A satellite receiver with a compass, a 48 g puck of 62 mm diameter, sits on top of the drone and needs a foot.

- Datum: the puck's vertical axis, z = 0 at its flat underside.
- The puck has two M3 threads, 7 mm deep, 12 mm fore and aft of the axis. Its 3.5 mm cable leaves at the middle.
- The cover below has its crown at z = -9. It is nearly level fore and aft, and falls about 1.8 mm at 22 mm to either side. It is 1.6 mm thick, with a 12 mm hole on the axis.
- The foot is bonded to the cover. The puck may be screwed on beforehand.
- Load: 3.8 g and the wind of 30 m/s, in rain and sun.
- No magnetic parts near the compass.

Make 6 a year.

The underside must match a crowned cover while the top is flat. At six a year I print that in PA12 powder, which is also non-magnetic.

The top is 40 mm across, under the 62 mm puck. Below it the body draws in to 36 mm, then spreads to 44 at the foot for bonding area. The underside is cut to the cover's curve with 0.1 mm for glue.

An 11.6 mm spigot enters the cover's 12 mm hole and centres the stand. It reaches 14 mm below the top, so about 5 mm below the cover's outer face. An 8 mm bore through it passes the cable.

The screws come from below, before bonding. Their 6.4 mm counterbores leave 3 mm of nylon under the puck, so an M3 x 8 enters the puck by 5 of its 7 mm of thread. Both screws must be brass or titanium: steel ones would be magnetic parts 12 mm from the puck's axis.

The model, in build123d:

```python
"""Antenna stand.

It keeps the drone's heights: the puck's underside, z = 0 in the brief, lies at z = 385 here.
The stand's x runs aft from the puck's axis. The pod is the drone's body, and the cover is part of its top.
"""

import math
from functools import cache
from build123d import *

HIGH = (Align.CENTER, Align.CENTER, Align.MAX)
SIDES = (-1, 1)  # fore, aft
GLUE = 0.1  # bond line
CLEAR = {3: 3.4, 4: 4.5, 5: 5.5}  # clearance holes
POD_ROWS = [  # x, half width, belly, top, widest line, fullness above and below it
    (6, 8, 232, 248, 240, 2, 2),
    (34, 33, 215, 272, 241, 2, 2.1),
    (72, 56, 197, 301, 242, 2.1, 2.3),
    (120, 76, 181, 326, 244, 2.2, 2.5),
    (200, 97, 168, 355, 247, 2.2, 2.8),
    (290, 107, 165, 377, 250, 2.3, 3),
    (390, 110, 165, 380, 252, 2.4, 3),
    (560, 110, 165, 376, 255, 2.4, 3),
    (720, 107, 165, 378, 258, 2.5, 3),
    (850, 98, 166, 371, 262, 2.5, 3),
    (925, 88, 170, 361, 265, 2.5, 2.9),
    (1015, 73, 194, 348, 270, 2.6, 2.7),
    (1105, 56, 207, 335, 275, 2.8, 2.6),
]
POD_FRONT = POD_ROWS[0][0]
POD_END = POD_ROWS[-1][0]
POD_STATIONS = (POD_FRONT - 3, 28, 56, 87, 120, 155, 192, 230, *range(270, POD_END + 50, 40))
POD_DRAFT = 2
PUCK_HOLE = 12
PUCK_X = 572
PUCK_Z = (385, 404)
STAND_D = 40
PUCK_SCREW_X = 12


def row_at(rows, x):
    """The row at x, on curves that pass through the rows and never overshoot them."""
    k = min(max(sum(row[0] <= x for row in rows) - 1, 0), len(rows) - 2)

    def slope(i, j):
        near = rows[max(i - 1, 0):i + 2]
        rates = [(b[j] - a[j]) / (b[0] - a[0]) for a, b in zip(near, near[1:])]
        return 2 * rates[0] * rates[-1] / (rates[0] + rates[-1]) if rates[0] * rates[-1] > 0 else 0

    a, b = rows[k], rows[k + 1]
    h = b[0] - a[0]
    t = (x - a[0]) / h
    return [(1 + 2 * t) * (1 - t) ** 2 * a[j] + t * (1 - t) ** 2 * h * slope(k, j) + t * t * (3 - 2 * t) * b[j] + t * t * (t - 1) * h * slope(k + 1, j) for j in range(1, len(a))]


def pod_row(x):
    return row_at(POD_ROWS, x)


def full_round(angle, fullness):
    """A point of the unit superellipse, the angle counted from the top."""
    across, up = math.sin(angle), math.cos(angle)
    reach = (abs(across) ** fullness + abs(up) ** fullness) ** (-1 / fullness)
    return reach * across, reach * up


def pod_point(x, angle):
    half, belly, top, widest, above, below = pod_row(x)
    fullness, high = (above, top - widest) if math.cos(angle) > 0 else (below, widest - belly)
    across, up = full_round(angle, fullness)
    return Vector(x, half * across, widest + (high - half * across * math.tan(math.radians(POD_DRAFT))) * up)


def pod_section(x, inset):
    points, ways = [], []
    for angle in (k * math.pi / 12 for k in range(13)):
        way = (pod_point(x, min(angle + 0.01, math.pi)) - pod_point(x, max(angle - 0.01, 0))).normalized()
        out = Vector(0, -way.Z, way.Y)
        flare = (pod_point(x + 1, angle) - pod_point(x - 1, angle)).dot(out) / 2
        points.append(pod_point(x, angle) - out * inset * math.hypot(1, flare))
        ways.append(way)
    points[0].Y = points[-1].Y = 0
    ends = [ways[0] * (points[1] - points[0]).length, ways[-1] * (points[-1] - points[-2]).length]
    half = Edge.make_spline(points, ends, parameters=list(range(13)), scale=False)
    return Face(Wire([half, half.mirror(Plane.XZ)]))


@cache
def pod_body(inset=0):
    """The pod's solid shape, or the room that lies inset inside it."""
    with BuildPart() as body:
        loft([pod_section(x, inset) for x in POD_STATIONS])
    return body.part


top = PUCK_Z[0]
with BuildPart() as stand:
    with BuildSketch(Plane.XZ):
        Polygon((0, top - 20), (STAND_D / 2 + 2, top - 20), (STAND_D / 2 + 2, top - 9), (STAND_D / 2 - 2, top - 6), (STAND_D / 2, top), (0, top), align=None)
    revolve(axis=Axis.Z)
    add(Pos(-PUCK_X, 0, 0) * pod_body(-GLUE), mode=Mode.SUBTRACT)
    with Locations((0, 0, top)):
        Cylinder(PUCK_HOLE / 2 - 2 * GLUE, 14, align=HIGH)
        Hole(4)
        with Locations(*[(s * PUCK_SCREW_X, 0, -3) for s in SIDES]):
            Hole(CLEAR[3] / 2)
            Cylinder(3.2, 20, align=HIGH, mode=Mode.SUBTRACT)

result = stand.part
```
